- Holds a soft-cased lithium pack of 47 × 96 × 25 mm and 0.25 kg on the floor of a small vehicle.
- Datum: level with the tops of two M3 posts, midway between them. The posts stand 110 mm apart along the pack's length.
- The pack's top is 6.5 mm above the datum, and its bottom 18.5 mm below.
- A foam pad, 43 × 32 × 3 mm, is bonded to this part over the pack's middle and should be squeezed to 2 mm.
- Overhead, another housing begins 13.5 mm above the datum. Over one long side of the pack, the backs of a lamp and a switch reach down to 12.9 mm above it.
- Blows of about 4 g, so 10 N from the pack in any direction.
- Dry, inside a closed hull; removed with a hex key.
- 20 a year.

A strap would hold the pack down but not sideways, so I make a shallow cage that drops over its top. It is printed in PA12, which gives pocket, roof and ears in one piece without a mould and has no sharp metal edge against the cells' soft case.

The pocket leaves 0.8 mm round the pack and has a 0.5 mm lead-in. Its roof is 8.5 mm above the posts: 6.5 mm of pack and 2 mm of squeezed pad. With a 2.5 mm roof the clamp is 11 mm high, 2.5 mm under the housing above and 1.9 mm under the lamp and the switch.

The walls are 2 mm thick and grip only the pack's upper 6.5 mm, which is enough for 10 N. Two ears, 3 mm thick and 10 mm wide, rest on the posts with 3.4 mm holes. The roof has two 23.5 mm windows, clear of the pad.

CAD program (build123d, mm):

```python
"""Battery clamp. A cage over the pack; z = 0 lies on the standoffs."""

from build123d import *

CLEAR = {2: 2.4, 3: 3.4, 4: 4.5, 5: 5.5, 8: 8.4}  # clearance holes
LEAD_IN = 0.5
WALL = 2.5  # printed shells
RIGHT, LEFT = -1, 1
SIDES = (RIGHT, LEFT)
SHEET_T = 1.5
BATTERY = (47, 96, 25)
BATTERY_STANDOFF = 20
BATTERY_POST_Y = 55
CLAMP_EAR_T, CLAMP_EAR_W, CLAMP_WALL, BATTERY_GAP = 3, 10, 2, 0.8
BATTERY_PAD_GAP = 2
MIN_Z = (Align.CENTER, Align.CENTER, Align.MIN)

length, width, height = BATTERY
roof = SHEET_T + height + BATTERY_PAD_GAP - BATTERY_STANDOFF
with BuildPart() as clamp:
    with BuildSketch():
        RectangleRounded(length + 2 * (BATTERY_GAP + CLAMP_WALL), width + 2 * (BATTERY_GAP + CLAMP_WALL), CLAMP_WALL)
    extrude(amount=roof + WALL)
    with BuildSketch():
        SlotCenterToCenter(2 * BATTERY_POST_Y, CLAMP_EAR_W, rotation=90)
    extrude(amount=CLAMP_EAR_T)
    pocket = Box(length + 2 * BATTERY_GAP, width + 2 * BATTERY_GAP, roof, align=MIN_Z, mode=Mode.SUBTRACT)
    chamfer([e for e in clamp.edges().group_by(Axis.Z)[0] if pocket.distance_to(e.center()) < 0.01], LEAD_IN)
    with Locations(*[(0, s * BATTERY_POST_Y) for s in SIDES]):
        Hole(CLEAR[3] / 2)
    with Locations(*[(0, s * width / 3) for s in SIDES]):
        Hole(length / 4)

result = clamp.part
```
